For the first stage of a toy's gear train we need 200,000 pinions a year. Each sits on a knurled 1.0 mm motor shaft that stands 2.7 mm out of the motor's face, where a boss takes the first 0.6 mm. It drives a 26-tooth wheel of module 0.4, pressure angle 20 degrees and profile shift -0.3, at 6.99 mm between centres and a ratio of 26 to 9; that wheel lies 1.3 to 2.7 mm from the motor's face. Motor and pinion go in together through a 5.6 mm hole, and another gear sweeps past 4.6 mm from the face. It runs at up to 8,000 rpm, greased, with a stall torque of 0.6 mN m.

The ratio fixes nine teeth, few enough for a standard form to be undercut. A profile shift of +0.4 thickens their roots, and the tips, 4.6 mm across, still pass the 5.6 mm hole.

Load is slight: 0.6 mN m / 1.8 mm = 0.33 N at the teeth. Moulded acetal is strong enough, runs quietly and needs no cutting.

The pinion is 2.6 mm long, so it overlaps the 1.4 mm wheel on both sides and its axial position isn't critical. The bore is 0.98 mm for a press on the knurl, and stops after 1.8 mm. The shaft's end lands on that floor, which sets the depth without a gauge and keeps the pinion 0.3 mm off the motor's boss. A closed end also gives the gate a place in the middle, away from teeth and bore. About 0.9 mm of wall remains between bore and tooth roots.

The model, in CadQuery:

```python
"""Motor pinion. z = 0 is its closed end, 3.5 mm from the motor's face; z points toward the motor."""

import math
import cadquery as cq

LEAD = 0.3  # chamfers that lead a shaft or a peg in
GRIP = 0.02  # on the diameter, where a knurled steel shaft is pressed into plastic; the knurl stands 0.1 to 0.15 above that
MODULE, PRESSURE_ANGLE, BACKLASH = 0.4, 20, 0.12
PINION_TEETH = 9
TOOTH_FORMS = {PINION_TEETH: (0.4, 0.85, 1.4)}  # shift, addendum, dedendum
PINION_W = 1.8
LONG_PINION_W = 2.6
MOTOR_SHAFT_D = 1


def polar(centre, reach, angle):
    return centre[0] + reach * math.cos(math.radians(angle)), centre[1] + reach * math.sin(math.radians(angle))


def teeth(count):
    """An involute outline, with a tooth along x."""
    pressure, (shift, addendum, dedendum) = math.radians(PRESSURE_ANGLE), TOOTH_FORMS[count]
    pitch = MODULE * count / 2
    base, tip, root = pitch * math.cos(pressure), pitch + MODULE * (addendum + shift), pitch - MODULE * (dedendum - shift)
    involute = lambda a: math.tan(a) - a
    at_base = (math.pi / 2 + 2 * shift * math.tan(pressure) - BACKLASH / MODULE / 2) / count + involute(pressure)
    half = lambda r: math.degrees(at_base - involute(math.acos(min(base / r, 1))))
    spot = lambda k, r, way: polar((0, 0), r, 360 * k / count + way * half(r))
    middle = (base + tip) / 2
    outline = cq.Workplane("XY").moveTo(*spot(0, root, -1))
    for k in range(count):
        if k > 0:
            outline = outline.lineTo(*spot(k, root, -1))
        outline = (
            outline.lineTo(*spot(k, base, -1))
            .threePointArc(spot(k, middle, -1), spot(k, tip, -1))
            .lineTo(*spot(k, tip, 1))
            .threePointArc(spot(k, middle, 1), spot(k, base, 1))
            .lineTo(*spot(k, root, 1))
        )
    return outline.close()


d = MOTOR_SHAFT_D
depth = PINION_W

result = (
    teeth(PINION_TEETH)
    .extrude(LONG_PINION_W)
    .faces(">Z")
    .workplane(origin=(0, 0, LONG_PINION_W))
    .cskHole(d - GRIP, d - GRIP + 2 * LEAD, 90, depth)
)
```
